Oil at up to 65 bar pushes this part up a steel bore of 25 mm, and it passes the force to a tubular ram of 21.9 mm outside and 16 mm bore standing on it. It carries an O-ring of 20.5 x 2.5 mm and moves 130 mm, from a copper washer of 18 mm bore at the bottom to a nut's face 144 mm above that washer, where the nut's hole is 22 mm wide. It always runs in oil, and 2,000 are needed a year.

The travel fixes the height: 144 mm less 130 mm leaves 14 mm. The diameter of 24.9 mm gives 0.1 mm of play in the bore and still overlaps the nut's 22 mm hole, so the piston itself is the upper stop. The full 3,190 N presses on that ring of 107 mm² with 30 MPa.

Cast iron suits it, because its graphite helps it run on steel, and the stresses are low. It is turned from continuous-cast bar and needs no coating in oil.

The O-ring's groove has a root of 20.6 mm and is 3.3 mm wide. That leaves 2.2 mm for the 2.5 mm cord, a squeeze of 12%, which seals with little drag.

A spigot of 16.04 mm, 14 mm long, presses into the ram's bore. The ram's end stands on the shoulder, so the press fit only keeps the two together and carries none of the lift. A 1 mm chamfer starts the spigot straight.

The model, in OpenSCAD:

```openscad
/* Piston. */

$fn = 96;

eps = 0.01;

PISTON_D = 24.9;
PISTON_L = 14;
PISTON_GROOVE = [20.6, 3, 3.3];  // groove: root, start, width; 12% squeeze
RAM_BORE = 16;
SPIGOT_D = RAM_BORE + 0.04;  // press fits in the ram's reamed bore, up to a shoulder
SPIGOT_L = 14;
SPIGOT_CHAMFER = 1;

module groove(root, start, width) {
    translate([0, 0, start])
        difference() {
            cylinder(r = root / 2 + 5, h = width);
            translate([0, 0, -eps])
                cylinder(d = root, h = width + 2 * eps);
        }
}

module piston() {
    difference() {
        rotate_extrude()
            polygon([
                [0, 0],
                [PISTON_D / 2, 0],
                [PISTON_D / 2, PISTON_L],
                [SPIGOT_D / 2, PISTON_L],
                [SPIGOT_D / 2, PISTON_L + SPIGOT_L - SPIGOT_CHAMFER],
                [SPIGOT_D / 2 - SPIGOT_CHAMFER, PISTON_L + SPIGOT_L],
                [0, PISTON_L + SPIGOT_L]
            ]);
        groove(PISTON_GROOVE[0], PISTON_GROOVE[1], PISTON_GROOVE[2]);
    }
}

piston();
```
